- Holds the near-side bearing of a robot's shoulder or elbow in a cast drum. Datum: the drum's face, z = 0, with z pointing outward.
- Drum: bore Ø500, 52 deep; M20 threads on radius 268 at 11.25° pitch, two opposite places left free.
- Bearing: matched tapered roller pair, cups Ø320 from z = −56 to 40. A clamp ring, outside Ø372, presses them home with twelve M8 on radius 173.
- A reducer on the drum's other side already fixes the axis.
- Rotating hub: Ø262 up to z = 56, Ø380 beyond. Its seal is 380 × 420 × 20, outer face at z = 80.
- Bearing load: about 230 kN on the outer row, estimated.
- Grease must be renewable from outside.
- Outside diameter up to 596.
- 300 a year.

With 230 kN on one bearing row the seat must stay round, so I want a thick ring. Ductile iron, sand-cast round a single core, gives it with little to machine away.

The flange is Ø584 and 80 mm thick, with thirty 22 mm holes for M20 screws. Its spigot is Ø499.8 and 14 mm long, 0.2 mm smaller than the drum's bore. The reducer already sets the axis, so this bearing must find its own line before the screws are tightened.

A barrel reaches into the drum round the cups. The seat is Ø319.988, ends at a shoulder at z = 40 and stops 0.3 mm short of the cups' other end, so the clamp ring bears on the bearing and not on the iron. Spigot and seat are milled from one zero, then the seat is ground.

The seal sits in a Ø420 recess. An M8 × 1 grease hole runs in from the rim at z = 53, between seal and bearing.

The part in CadQuery (millimetres):

```python
"""Support flange."""

import math
import cadquery as cq

STOCK = 3  # on the faces of a casting that are machined
LEAD = 1  # lead-in chamfer
GRIP = 0.012  # a bearing's seat under its outer ring; at Ø320 this lies in M7
SUPPORT_PLAY = 0.2  # in the pilots of a support: where an axis has two bearings, they line up before the screws are tightened
CLAMP_HOLE = 9  # holes by which castings are screwed to the machine's table
DRUM_R = 292
DRUM_PILOT_R = 250
DRUM_SCREW_R, DRUM_SCREWS = 268, 32
CASE_CLEARANCE = 22
SUPPORT_THICK = 80
JOURNAL_R = 190


def about_z(r, angle):
    return r * math.cos(math.radians(angle)), r * math.sin(math.radians(angle))


def spaced(count, first=0.0):
    return [first + 360 * k / count for k in range(count)]


def toward(start, end, distance):
    """The point that far from start on the way to end."""
    start, end = cq.Vector(*start), cq.Vector(*end)
    return (start + (end - start).normalized() * distance).toTuple()[:2]


def spun(corners, r=0):
    """A solid of revolution from corners (r, z), its axis upright at x = r."""
    return cq.Workplane("XZ", origin=(r, 0, 0)).polyline(corners).close().revolve(360, (0, 0, 0), (0, 1, 0))


def support_angles(turn):
    """The support flange's screws; two places of the ring are left for its clamping holes."""
    return [turn + a for k, a in enumerate(spaced(DRUM_SCREWS)) if k % (DRUM_SCREWS // 2)]


SUPPORT_BEARING = (240, 320, 120)
CUP_INSET = 12
SUPPORT_SEAL = (2 * JOURNAL_R, 420, 20)
SUPPORT_SPIGOT, SUPPORT_SHOULDER, SUPPORT_LIP, SUPPORT_WEB, SUPPORT_WEB_R = 14, 40, 8, 10, 196  # the spigot's depth under the flange's seat; heights of the shoulder over the seat, the lip over the shoulder and the web over the seat; the web's radius round the hub
NIP = 0.3  # each ring stands this far out of its seat, for its clamp ring to bear on
BEARING_FROM = SUPPORT_SHOULDER + CUP_INSET - SUPPORT_BEARING[2]
CUP_SEAT_END = BEARING_FROM + CUP_INSET + NIP
CLAMP_OUTSIDE, CLAMP_SCREW_R = 186, 173
CLAMP_ANGLES = spaced(12, 15)
GREASE_Z, GREASE_ANGLE = 53, 13.5 * 360 / DRUM_SCREWS

# the casting, with stock on its machined faces
barrel_end = (CLAMP_OUTSIDE, CUP_SEAT_END - STOCK)
barrel_root = (CLAMP_OUTSIDE + 3, SUPPORT_WEB)
spigot_root = (DRUM_PILOT_R - 10, SUPPORT_WEB)
spigot_end = (DRUM_PILOT_R - 8, -SUPPORT_SPIGOT - STOCK)
casting = (
    cq.Workplane("XZ")
    .moveTo(0, CUP_SEAT_END - STOCK)
    .lineTo(*barrel_end)
    .lineTo(*toward(barrel_root, barrel_end, 18))
    .tangentArcPoint(toward(barrel_root, spigot_root, 18), relative=False)
    .lineTo(*toward(spigot_root, barrel_root, 8))
    .tangentArcPoint(toward(spigot_root, spigot_end, 8), relative=False)
    .lineTo(*spigot_end)
    .lineTo(DRUM_PILOT_R + STOCK, -SUPPORT_SPIGOT - STOCK)
    .lineTo(DRUM_PILOT_R + STOCK + 0.5, -STOCK)
    .lineTo(DRUM_R - 0.5, -STOCK)
    .lineTo(DRUM_R, SUPPORT_WEB)
    .lineTo(DRUM_R - 2, SUPPORT_THICK + STOCK)
    .lineTo(0, SUPPORT_THICK + STOCK)
    .close()
    .revolve(360, (0, 0, 0), (0, 1, 0))
)

# clamp face, spigot, seat face and screw face
pilot = DRUM_PILOT_R - SUPPORT_PLAY / 2
gap = (CLAMP_OUTSIDE + DRUM_PILOT_R) / 2
machined = spun([
    (0, CUP_SEAT_END),
    (gap, CUP_SEAT_END),
    (gap, -SUPPORT_SPIGOT),
    (pilot - LEAD, -SUPPORT_SPIGOT),
    (pilot, -SUPPORT_SPIGOT + LEAD),
    (pilot, 0),
    (DRUM_R + 2, 0),
    (DRUM_R + 2, SUPPORT_THICK),
    (0, SUPPORT_THICK),
])

# bearing seat, lip, room behind it and seal seat
seat, seal = (SUPPORT_BEARING[1] - GRIP) / 2, SUPPORT_SEAL[1] / 2
lip_r = SUPPORT_BEARING[1] / 2 - 2 * STOCK
lip, floor = SUPPORT_SHOULDER + SUPPORT_LIP, SUPPORT_THICK - SUPPORT_SEAL[2]
room = spun([
    (0, CUP_SEAT_END - 1),
    (seat + LEAD + 1, CUP_SEAT_END - 1),
    (seat, CUP_SEAT_END + LEAD),
    (seat, SUPPORT_SHOULDER),
    (lip_r, SUPPORT_SHOULDER),
    (lip_r, lip),
    (SUPPORT_WEB_R, lip),
    (SUPPORT_WEB_R, floor),
    (seal, floor),
    (seal, SUPPORT_THICK - LEAD),
    (seal + LEAD + 1, SUPPORT_THICK + 1),
    (0, SUPPORT_THICK + 1),
])
body = casting.intersect(machined).cut(room)

# screw holes
body = body.cut(
    cq.Workplane("XY", origin=(0, 0, -1))
    .pushPoints([about_z(DRUM_SCREW_R, a) for a in support_angles(0)])
    .circle(CASE_CLEARANCE / 2)
    .extrude(SUPPORT_THICK + 2)
)

# clamping holes, sunk on both sides for the screw's head
sink, sink_depth = 16, 6
sink_end = sink_depth + 0.3 * (sink - CLAMP_HOLE)
clamp_hole = spun([
    (0, -STOCK),
    (sink / 2, -STOCK),
    (sink / 2, sink_depth),
    (CLAMP_HOLE / 2, sink_end),
    (CLAMP_HOLE / 2, SUPPORT_THICK - sink_end),
    (sink / 2, SUPPORT_THICK - sink_depth),
    (sink / 2, SUPPORT_THICK + STOCK),
    (0, SUPPORT_THICK + STOCK),
], DRUM_SCREW_R)
for a in (0, 180):
    body = body.cut(clamp_hole.rotate((0, 0, 0), (0, 0, 1), a))

# M8 holes for the outer clamp ring
thread, drill, threaded, depth = 8, 6.8, 18, 22
tapped_hole = spun([
    (0, 0),
    (thread / 2, 0),
    (thread / 2, threaded),
    (drill / 2, threaded),
    (drill / 2, depth),
    (0, depth + 0.3 * drill),
], CLAMP_SCREW_R).translate((0, 0, CUP_SEAT_END))
for a in CLAMP_ANGLES:
    body = body.cut(tapped_hole.rotate((0, 0, 0), (0, 0, 1), a))

# grease way, M8x1 at its mouth
mouth = DRUM_R - 1
grease_way = (
    cq.Workplane("XZ", origin=(0, 0, GREASE_Z))
    .polyline([
        (SUPPORT_WEB_R - 2, 0),
        (SUPPORT_WEB_R - 2, 3.5),
        (mouth - 9, 3.5),
        (mouth - 9, 4),
        (mouth, 4),
        (mouth, 0),
    ])
    .close()
    .revolve(360, (0, 0, 0), (1, 0, 0))
    .rotate((0, 0, 0), (0, 0, 1), GREASE_ANGLE)
)

result = body.cut(grease_way)
```
